This is the panel of a satellite's solar wing, hinged along one end and folded flat against the body for launch. Each face carries 18 cells of 36 x 81 x 0.4 mm: two double columns, 37 mm apart within a pair and 83 mm along, and two single cells between them. Each cell has two corners cropped by 5 mm, both on one long side, which in a double column faces out of the pair. From the hinge line, three hinge leaves, 38 x 8 x 3 mm, sit at 0 and ±82 mm across, 4 to 12 mm out. Folded, the body's skin lies 3.5 mm inside the hinge line and the launcher's wall 7 mm outside it. The panel may be 209 mm wide and reach 357 mm out. A cord ties it down on its centre line, 316 mm out, with 200 N, and a 3 mm pin across the cord holds it. Two cleats on the inner face, 150 and 323 mm out, keep it off the skin; each takes two M2.5 screws, 36 mm apart. The inner cells' leads pass through the panel at ±52 mm across, 5 mm out, to a terminal of 14 x 7 x 2.5 mm, which sits on the outer side at 30 mm across, 5 mm out. Launch gives 30 g, and opening ends on a stop with 6 Nm. Eight panels a year.

Cord and stop both load the middle, so the panel gets a spine there and is thin elsewhere. I cut it from 5 mm 6061-T6 plate, 208 mm wide, reaching 350 mm from the hinge line.

The outer face has two long pockets for the double columns, with a floor of 1.5 mm. Between them a lane 47.6 mm wide stays solid. Its two cells and their links lie in recesses only 1.3 mm deep. Where a link crosses the lane, counting just lane and edges, (47.6 x 3.7³ + 9.6 x 5³)/12 = 301 mm⁴, so 6 Nm gives 6,000 x 2.5/301 = 50 MPa.

Three rebates, 1.5 mm deep, take the leaves. Their outboard walls put the hinges in line, and notches clear the knuckles. The cord passes a 5.5 mm hole, with a groove across it that sinks the pin.

Plate of the finished thickness lets all this be milled in one set-up; the panel is turned over only to chamfer its inner edges.

The part in CadQuery (millimetres):

```python
"""Wing plate."""

import cadquery as cq

SECTION = 226.3
HALF = SECTION / 2
SET_BACK = 0.5
SKIN = HALF - SET_BACK
FIT = 0.1
POCKET_R = 6.5
WING_LEAD_AT = (30, 97)
HINGE_OUT = 3.5
HINGE_R = SKIN + HINGE_OUT
HINGE_U = (-82, 0, 82)
SPAN = 932
WING_W, WING_T = 208, 5  # folded, its outer face stands 4.5 outside the hinge line and its leaves 6; the launcher's wall is at 7
WING_ROOT, WING_TIP = -1.5, SPAN / 2 - HINGE_R  # from the hinge line
WING_IN = -0.5  # the face that is stowed inward, from the hinge line
WING_OUT = WING_IN + WING_T
WING_WEB = 1.5  # the outer face is pocketed for a second set of cells
LANE_ROWS, LANE_DEPTH, LINK_W = (0, 2), 1.3, 7  # the middle lane is the wing's spine: its cells and their links lie just under its face
WING_NOTCH, WING_CORNER = (25, 8.5), 3.2
SOLAR = (36, 81, 0.4)
SOLAR_PITCH = (37, 83)
SOLAR_ROWS = 4
STRING_U = 61.5
STRING_L = (SOLAR_ROWS - 1) * SOLAR_PITCH[1] + SOLAR[1]
STRING_FROM = (11, 15)  # inner face, outer face
SOLAR_ROOM = 1.2
LANE_CELLS = [SOLAR[1] / 2 + row * SOLAR_PITCH[1] for row in LANE_ROWS]  # from the strings' start
CLEAT_AT = (150, 323)
CLEAT_PITCH = 36
LINE_AT = 316
LINE_HOLE = 5.5
TOGGLE_SLOT = (28, 3.2)
TERMINAL, TERMINAL_AT, STRING_LEAD_HOLE = (14, 7, 2.5), 5, 4
PIN_D = 3
KNUCKLE_R = 3
LEAF_IN = KNUCKLE_R
LEAF_BAR = (38, 8)
LEAF_SCREW = (15.5, 8)
LEAF_Y = (LEAF_SCREW[1] - LEAF_BAR[1] / 2, LEAF_SCREW[1] + LEAF_BAR[1] / 2)
CLEARANCE = {2: 2.4, 2.5: 2.9, 3: 3.4, 4: 4.5}


def rounded(z, points, width, height, r):
    """Blocks with rounded corners, as thick as the wing, standing on z."""
    return (
        cq.Workplane("XY", origin=(0, 0, z))
        .pushPoints(points)
        .rect(width, height)
        .extrude(WING_T)
        .edges("|Z")
        .fillet(r)
    )


LEAF_SCREWS = [(u + s * LEAF_SCREW[0], LEAF_SCREW[1]) for u in HINGE_U for s in (1, -1)]
CLEAT_SCREWS = [(s * CLEAT_PITCH / 2, y) for y in CLEAT_AT for s in (1, -1)]
STRING_LEAD_HOLES = [(s * 52, TERMINAL_AT) for s in (1, -1)]

hinges = [(u, 0) for u in HINGE_U]
strings = [(s * STRING_U, STRING_FROM[1] + STRING_L / 2) for s in (1, -1)]
lane = [(0, STRING_FROM[1] + along) for along in LANE_CELLS]

wing = rounded(WING_IN, [(0, (WING_ROOT + WING_TIP) / 2)], WING_W, WING_TIP - WING_ROOT, 2)
wing = wing.cut(rounded(WING_IN, hinges, WING_NOTCH[0], 2 * WING_NOTCH[1], WING_CORNER))

wing = wing.cut(
    rounded(
        WING_IN + WING_WEB,
        strings,
        SOLAR_PITCH[0] + SOLAR[0] + 2 * SOLAR_ROOM,
        STRING_L + 2 * SOLAR_ROOM,
        POCKET_R,
    )
)

lane_z = WING_OUT - LANE_DEPTH
wing = wing.cut(
    rounded(lane_z, lane, SOLAR[0] + 2 * SOLAR_ROOM, SOLAR[1] + 2 * SOLAR_ROOM, WING_CORNER)
)
wing = wing.cut(
    cq.Workplane("XY", origin=(0, 0, lane_z)).pushPoints(lane).rect(STRING_U, LINK_W).extrude(WING_T)
)

# the rebates' outboard walls put the three leaves in line
wing = wing.cut(rounded(LEAF_IN, hinges, LEAF_BAR[0] + 4 * FIT, 2 * LEAF_Y[1], WING_CORNER))
wing = wing.cut(
    rounded(LEAF_IN, [(WING_LEAD_AT[0], 0)], TERMINAL[0] + 4, 4 * TERMINAL_AT, WING_CORNER)
)

# the toggle slides along it, through the line's bight
wing = wing.cut(
    cq.Workplane("XY", origin=(0, 0, WING_OUT))
    .center(0, LINE_AT)
    .slot2D(*TOGGLE_SLOT)
    .extrude(-PIN_D)
)

result = (
    wing.copyWorkplane(cq.Workplane("XY", origin=(0, 0, WING_OUT)))
    .pushPoints(LEAF_SCREWS)
    .hole(CLEARANCE[2.5])
    .pushPoints(CLEAT_SCREWS)
    .hole(2.5)  # tapped M2.5
    .pushPoints([(0, LINE_AT)])
    .hole(LINE_HOLE)
    .pushPoints(STRING_LEAD_HOLES)
    .hole(STRING_LEAD_HOLE)
)
```
